An upright glue syringe is held at two heights, by a clamp round its barrel and a guide at its needle. Both need a common carrier on the robot's vertical slide.

Datum: the needle's tip; y rearward, z up, in mm.

- The slide's ledge has a front face at y = 24, 62 wide, from z = 93 to 103, with M4 threads at x = ±8, z = 98.
- The barrel clamp's back face is at y = 16, from z = 112 to 122; M3 threads at x = ±13.5, z = 117.
- The needle guide's back face is at y = 16, 20 wide, from z = 14 to 20; M3 threads at x = ±6, z = 17.
- The barrel reaches y = 12.6.
- Tool load: 40 N down on the needle's axis, and 24 N sideways when the head starts.
- The operator must see the needle, and work stands close round it.
- 300 a year.

All three neighbours meet the carrier on two parallel planes 8 mm apart, so it is a flat plate that fills the gap. It is milled from 6061-T6 in two set-ups and anodised.

The plate runs from 2 mm below the needle guide to 7 mm above the clamp, 117 mm in all. It is 40 mm wide behind the barrel and tapers to 20 mm at the needle, at most 0.3 mm wider than the guide, so the tip stays in view.

The M4 heads are sunk 4.5 mm, which leaves 3.5 mm under them. They sit in one row: 40 N at 24 mm, over 5 mm to the ledge's lower edge, pulls them with 192 N together. Sideways, 24 N at the tip, 98 mm below, gives 147 N a screw, up on one and down on the other; the 40 N adds 20 N down on each, so one carries 167 N, which friction must hold; a hard knock could turn the plate. The M3 screws enter from behind, through 3.4 mm holes.

CAD program (build123d, mm):

```python
"""Syringe holder.

Its origin is the middle of the plate's lower front edge, 16 behind the needle's tip and 12 above it.
SLIDE_Z, HOLDER_Z, COLLAR_Z and GUIDE_Z count from the bench, with the tip at 205.
"""

import math
from build123d import *

FRONT = (0, -1, 0)
REAR = (0, 1, 0)
SIDES = (-1, 1)
CLEARANCE = {3: 3.4, 4: 4.5, 5: 5.5, 6: 6.6, 8: 9.0}
COUNTERBORE = {3: 6.0, 4: 8.0, 5: 10.0}
SLIDE_Z = 308
LEDGE_T = 10
HOLDER_Z = 217
HOLDER_T = 8
HOLDER_SCREW_X = 8
HOLDER_EDGE = [(10, 0), (10.5, 25), (20, 47), (20, 117)]  # half width, height
COLLAR_Z = 317
COLLAR_H = 10
COLLAR_SCREW_X = 13.5
GUIDE_Z = 219
GUIDE_H = 6
GUIDE_SCREW_X = 6


def spots(points, way, across=None):
    """A location at each point, with z along way."""
    return [Location(Plane(origin=p, x_dir=across, z_dir=way)) for p in points]


def bore(places, d, depth):
    """Holes down the z of each place."""
    with Locations(*places):
        Cylinder(d / 2, depth, align=(Align.CENTER, Align.CENTER, Align.MAX), mode=Mode.SUBTRACT)


def screw_hole(places, size, through, sunk=0):
    bore(places, CLEARANCE[size], through)
    if sunk:
        bore(places, COUNTERBORE[size], sunk)


def outline(corners):
    """A face through corners (u, v) or (u, v, radius)."""
    face = Face(Wire.make_polygon([(c[0], c[1], 0) for c in corners]))
    for c in corners:
        if len(c) > 2:
            face = face.fillet_2d(c[2], [min(face.vertices(), key=lambda v: math.dist((v.X, v.Y), c[:2]))])
    return face if face.normal_at().Z > 0 else -face


def along_y(face, y0, y1, mode=Mode.ADD):
    extrude(Plane.XZ.offset(-y0) * face, amount=y1 - y0, dir=REAR, mode=mode)


def both_halves(half):
    """An outline that is symmetric about u = 0, from its right half."""
    return outline(half + [(-c[0], *c[1:]) for c in half[::-1] if c[0]])


HOLDER_SCREWS = spots([(s * HOLDER_SCREW_X, 0, SLIDE_Z - LEDGE_T / 2 - HOLDER_Z) for s in SIDES], FRONT)
COLLAR_SCREWS = spots([(s * COLLAR_SCREW_X, HOLDER_T, COLLAR_Z + COLLAR_H / 2 - HOLDER_Z) for s in SIDES], REAR)
GUIDE_SCREWS = spots([(s * GUIDE_SCREW_X, HOLDER_T, GUIDE_Z + GUIDE_H / 2 - HOLDER_Z) for s in SIDES], REAR)

with BuildPart() as holder:
    along_y(both_halves([HOLDER_EDGE[0], (*HOLDER_EDGE[1], 10), *HOLDER_EDGE[2:]]), 0, HOLDER_T)
    screw_hole(HOLDER_SCREWS, 4, HOLDER_T, 4.5)
    screw_hole(COLLAR_SCREWS + GUIDE_SCREWS, 3, HOLDER_T)

result = holder.part
```
